This is the top of a welded tube cart, on which a 35 kg robot arm is held by three switchable magnets and located by two pins with 12 mm shanks, each pushed sideways by up to 2.7 kN about 5 mm above the surface. With x to the right and y to the rear from the front left post's axis, 32 mm posts stand at (0, 0) and (0, 765), 32 mm tubes run along y = 0 and 765 with their tops flush with the deck, 30 mm wide members support it at x = 0, 282 and 760, and the pins stand at (191, 171) and (117.4, 298.5), the second true to the first within 0.06 mm. It also carries a 14 kg wire feeder on M8 bolts at x = 572 and 692, y = 250 and 670, and a control box on M4 screws at x = 360 and 420, y = 585 and 695; 200 a year.

The magnets call for thick ferrous plate, so the deck is 8 mm S235, laser cut. It weighs about 36 kg. Under the magnets it stays bare, since paint would add an air gap.

Its long edges lie 13.9 mm inside the tubes' axes. At 8 mm above the axis a 32 mm tube is √(16² − 8²) = 13.9 mm wide to each side, so the plate rests on the tubes' shoulders with its top flush. Two 34 mm notches clear the posts.

The pin holes are 12 mm with a 0.5 mm lead-in. Bearing pressure averages 2,700 / (12 x 7.5) = 30 MPa; the pin's lean raises it to roughly 250 MPa at the edge, which steel held in around a pin can bear. Welding would move these holes, so they are reamed in a jig afterwards, when the control box's M4 threads are cut too. The feeder's 9 mm holes are clear enough to come straight from the laser.

The model, in CadQuery:

```python
"""Deck."""

import math
import cadquery as cq

ARM_X, ARM_Y = 191, 256  # J1 on the deck
MAGNET_ANGLES = (-90, 30, 150)
LOCATOR_PCD, LOCATOR_ANGLES, LOCATOR_LEAD = 170, MAGNET_ANGLES[::2], 0.5  # behind the two magnets that are clear of the cross member
LOCATOR_SHANK = 12
CART_D = 765
RIGHT_X = 760
MEMBER_W = 30
DECK_T = 8
DECK_EDGE = 13.9  # the deck lies on the tubes' shoulders, flush with their tops
NOTCH = 34
FEEDER_X, FEEDER_FRONT = 632, 190
INTERFACE_AT = (390, 640)
INTERFACE_SCREWS = (60, 110)
FEEDER_BOLTS = [(side * 60, y) for side in (-1, 1) for y in (60, 480)]
CLEAR = {2.5: 2.9, 3: 3.4, 4: 4.5, 5: 5.5, 6: 6.6, 8: 9}


def sin(angle):
    return math.sin(math.radians(angle))


def cos(angle):
    return math.cos(math.radians(angle))


def spots(pcd, angles):
    return [(pcd / 2 * cos(a), pcd / 2 * sin(a)) for a in angles]


def grid(across, along):
    return [(i * across / 2, j * along / 2) for i, j in ((1, 1), (-1, 1), (-1, -1), (1, -1))]


LOCATORS = spots(LOCATOR_PCD, LOCATOR_ANGLES)

SHEET_LEFT, SHEET_RIGHT = -MEMBER_W / 2, RIGHT_X + MEMBER_W / 2
FEEDER_HOLES = [(FEEDER_X + x, FEEDER_FRONT + y) for x, y in FEEDER_BOLTS]
INTERFACE_HOLES = [(INTERFACE_AT[0] + x, INTERFACE_AT[1] + y) for x, y in grid(*INTERFACE_SCREWS)]
LOCATOR_HOLES = [(ARM_X + x, ARM_Y + y) for x, y in LOCATORS]


def sheet(x0, x1, y0, y1, posts):
    """A sheet with a notch round each post."""
    notches = (
        cq.Workplane("XY")
        .pushPoints(posts)
        .rect(NOTCH, NOTCH)
        .extrude(DECK_T)
        .edges("|Z")
        .fillet(8)
    )
    return (
        cq.Workplane("XY")
        .center((x0 + x1) / 2, (y0 + y1) / 2)
        .rect(x1 - x0, y1 - y0)
        .extrude(DECK_T)
        .edges("|Z")
        .fillet(4)
        .cut(notches)
    )


deck = (
    sheet(SHEET_LEFT, SHEET_RIGHT, DECK_EDGE, CART_D - DECK_EDGE, [(0, 4), (0, CART_D - 4)])
    .faces(">Z")
    .workplane(origin=(0, 0, DECK_T))
    .pushPoints(FEEDER_HOLES)
    .hole(CLEAR[8])
    .pushPoints(INTERFACE_HOLES)
    .hole(4)
    # H7 holes with a lead-in
    .pushPoints(LOCATOR_HOLES)
    .cskHole(LOCATOR_SHANK, LOCATOR_SHANK + 2 * LOCATOR_LEAD, 90)
)

result = deck
```
